This is the middle of a 5.5 kW motor's frame: it holds the stator, joins two end shields and carries away about 0.9 kW while a blower pushes air in at the rear corners. From its front face, the stator (180.22 mm outside, 145 mm long, 52 N·m) starts 23 mm back, and the rear shield meets it at 195 mm. Along the stator's underside runs a notch 5.7 mm wide, with its floor 86.5 mm from the axis. The front shield has a 178 mm spigot and eight M6 screws at 40.5 and 92 mm from the middle planes. The rear one has a 180 mm spigot and four such screws, one to a side and each clockwise of the side's middle as seen from the front; both spigots are 5 mm long. Foot bars fix underneath with M8 screws 95 mm apart, 24 and 170 mm back, on a face 102.5 mm below the axis. M8 lifting eyes go into both sides, 140 mm back and 48 mm above the axis. Air must stay apart from the winding, the housing may reach 90 °C, and 2,000 are needed a year.

Heat and air must run the whole length, so one constant section suits the part: an extrusion in 6063-T6, sawn a little long and faced at both ends to 195 mm, square to the bores. The section is 205 mm square with clipped corners. Each corner holds a closed duct with three 3 mm fins, and 5 mm of metal separates it from the stator seat. The outside also has shallow grooves.

The front register (178 mm) and the stator seat (180 mm) are bored in one chucking, so that shields and stator share an axis. The step between them stops the stator at 23 mm, and an undercut clears its edge. With housing and stator both 70 K warmer the 0.22 mm of interference falls to about 0.08 mm. Two M8 threads underneath therefore take dog-point screws, one against turning and one behind the stack.

The other threads sit beside the ducts, where the wall is thick: M6 is tapped 16 mm deep and the foot threads 17 mm.

The part in CadQuery (millimetres):

```python
"""Housing, with its front face on z = 0, z toward the front and y up.

FOOT_Z, EYE_Z, STATOR_SCREWS and the stack's two ends count from the motor's front flange face, FRONT_L ahead of the housing.
"""

import math
import cadquery as cq

PITCH = {2.5: 0.45, 3: 0.5, 4: 0.7, 5: 0.8, 6: 1, 8: 1.25, 12: 1.75, 16: 1.5, 20: 1.5, 22: 1.5}
CORE = {2.5: 2.05, 3: 2.5, 4: 3.3, 5: 4.2, 6: 5, 8: 6.8, 12: 10.2, 16: 14.5, 20: 18.5}
LEAD_IN = 0.8
HALF, CLIP = 102.5, 21.5  # 205 square with clipped corners
FRONT_L = 63
HOUSING_L = 195
HOUSING_Z = -FRONT_L
PORT_OFF, PORT_OUT, PORT_DEPTH = 40.5, 92, 16  # the shields' screws: distances from the two middle planes, and depth of thread
FOOT_Z = (-87, -233)
FOOT_SCREW_SPAN = 95
FOOT_TAP_DEPTH = 17
GROOVE_W, GROOVE_DEPTH, GROOVE_PITCH, GROOVE_OUT = 1.6, 1.2, 4.3, 49.5
TOP_GROOVES, SIDE_GROOVES = 4, 7
CORNER_GROOVES, CORNER_GROOVE_W, CORNER_GROOVE_PITCH = 10, 1.4, 2.8
RAW_BORE_D, FRONT_BORE_D, STATOR_D = 176, 178, 180  # as extruded, front register, stator seat
DUCT_FROM, DUCT_R, DUCT_WALL = 57, 95, 4.5  # corner air ducts
DUCT_FINS, DUCT_FIN_T, DUCT_FIN_PITCH = 3, 3, 14  # cooling fins
RELIEF_W, RELIEF_DEPTH = 2, 0.4  # undercut at a shoulder
EYE_Z = -203
EYE_UP = 48
EYE_TAP_DEPTH = 15
STACK_L = 145
STACK_FRONT = -86
STACK_REAR, STATOR_STOP_Z = STACK_FRONT - STACK_L, STACK_FRONT - HOUSING_Z
NOTCH_R = 86.5
SET_SCREW_L = HALF - NOTCH_R
DOG_D = 5.5
STACK_PLAY = 1.25  # room before the stop for a stack that comes out one sheet long
STATOR_SCREWS = [(0, STACK_FRONT - STACK_L / 2), (14, STACK_REAR - STACK_PLAY - DOG_D / 2)]  # across, along: a key in the notch, and a stop behind the stack
FRONT_PORTS = [(a * p, b * q) for p, q in ((PORT_OFF, PORT_OUT), (PORT_OUT, PORT_OFF)) for a in (1, -1) for b in (1, -1)]
REAR_PORTS = [(PORT_OFF, PORT_OUT), (-PORT_OUT, PORT_OFF), (-PORT_OFF, -PORT_OUT), (PORT_OUT, -PORT_OFF)]


def tan(angle):
    return math.tan(math.radians(angle))


def polar(radius, angle):
    return radius * math.cos(math.radians(angle)), radius * math.sin(math.radians(angle))


def octagon(inset=0, half=HALF, clip=CLIP):
    """Corners of the frame's clipped square, set in by inset all round."""
    a, b = half - inset, half - clip - inset * tan(22.5)
    return [(a, b), (b, a), (-b, a), (-a, b), (-a, -b), (-b, -a), (b, -a), (a, -b)]


def side(angle, distance):
    """The face that looks outward at this angle round the axis; its y runs along the axis."""
    x, y = polar(1, angle)
    return cq.Plane(origin=(x * distance, y * distance, 0), xDir=(-y, x, 0), normal=(x, y, 0))


def drill_depth(thread, depth):
    return depth + 2 * PITCH[thread]


def tapped(plane, points, thread, depth):
    """Blind tapped holes below the plane at these points, with the core holes under them."""
    holes = cq.Workplane(plane).pushPoints(points).circle(thread / 2).extrude(-depth)
    cores = cq.Workplane(plane).pushPoints(points).circle(CORE[thread] / 2).extrude(-drill_depth(thread, depth))
    return holes.union(cores)


def extrusion():
    """The extruded section: grooved outside, round bore, a finned air duct in each corner."""
    duct = (
        cq.Workplane("XY").polyline(octagon(DUCT_WALL)).close().extrude(-HOUSING_L)
        .intersect(cq.Workplane("XY", origin=(DUCT_FROM, DUCT_FROM, 0)).rect(HALF, HALF, centered=False).extrude(-HOUSING_L))
        .cut(cq.Workplane("XY").circle(DUCT_R).extrude(-HOUSING_L))
        .cut(
            cq.Workplane("XY").transformed(rotate=(0, 0, 45))
            .rarray(1, DUCT_FIN_PITCH, 1, DUCT_FINS).rect(4 * HALF, DUCT_FIN_T).extrude(-HOUSING_L)
        )
        .edges("|Z").fillet(1.5)
    )
    body = (
        cq.Workplane("XY").polyline(octagon()).close().extrude(-HOUSING_L)
        .edges("|Z").fillet(1)
        .cut(cq.Workplane("XY").circle(RAW_BORE_D / 2).extrude(-HOUSING_L))
    )
    for angle, count in ((0, SIDE_GROOVES), (90, TOP_GROOVES), (180, SIDE_GROOVES), (270, TOP_GROOVES)):
        grooves = (
            cq.Workplane("XY").transformed(rotate=(0, 0, angle))
            .pushPoints([(HALF, way * (GROOVE_OUT - k * GROOVE_PITCH)) for k in range(count) for way in (1, -1)])
            .rect(2 * GROOVE_DEPTH, GROOVE_W).extrude(-HOUSING_L)
        )
        corner_grooves = (
            cq.Workplane("XY").transformed(rotate=(0, 0, angle + 45))
            .center((2 * HALF - CLIP) / math.sqrt(2), 0)
            .rarray(1, CORNER_GROOVE_PITCH, 1, CORNER_GROOVES)
            .rect(2 * GROOVE_DEPTH, CORNER_GROOVE_W).extrude(-HOUSING_L)
        )
        body = body.cut(duct.rotate((0, 0, 0), (0, 0, 1), angle)).cut(grooves).cut(corner_grooves)
    return body


front, seat, stop = FRONT_BORE_D / 2, STATOR_D / 2, STATOR_STOP_Z
bore = (
    cq.Workplane("XZ")
    .polyline([(0, 0), (front + LEAD_IN, 0), (front, -LEAD_IN), (front, stop), (seat + RELIEF_DEPTH, stop), (seat + RELIEF_DEPTH, stop - RELIEF_W),
               (seat, stop - RELIEF_W), (seat, LEAD_IN - HOUSING_L), (seat + LEAD_IN, -HOUSING_L), (0, -HOUSING_L)])
    .close()
    .revolve(360, (0, 0, 0), (0, 1, 0))
)
rear_face = cq.Plane(origin=(0, 0, -HOUSING_L), xDir=(1, 0, 0), normal=(0, 0, -1))  # its y points down
foot_face = side(270, HALF)
set_screws = (
    cq.Workplane(foot_face)
    .pushPoints([(across, z - HOUSING_Z) for across, z in STATOR_SCREWS])
    .circle(8 / 2)
    .extrude(-SET_SCREW_L)
)

housing = (
    extrusion()
    .cut(bore)
    .cut(tapped(cq.Plane.XY(), FRONT_PORTS, 6, PORT_DEPTH))
    .cut(tapped(rear_face, [(x, -y) for x, y in REAR_PORTS], 6, PORT_DEPTH))
    .cut(tapped(side(180, HALF), [(-EYE_UP, EYE_Z - HOUSING_Z)], 8, EYE_TAP_DEPTH))
    .cut(tapped(side(0, HALF), [(EYE_UP, EYE_Z - HOUSING_Z)], 8, EYE_TAP_DEPTH))
    .cut(tapped(foot_face, [(way * FOOT_SCREW_SPAN / 2, z - HOUSING_Z) for z in FOOT_Z for way in (1, -1)], 8, FOOT_TAP_DEPTH))
    .cut(set_screws)
)

result = housing
```
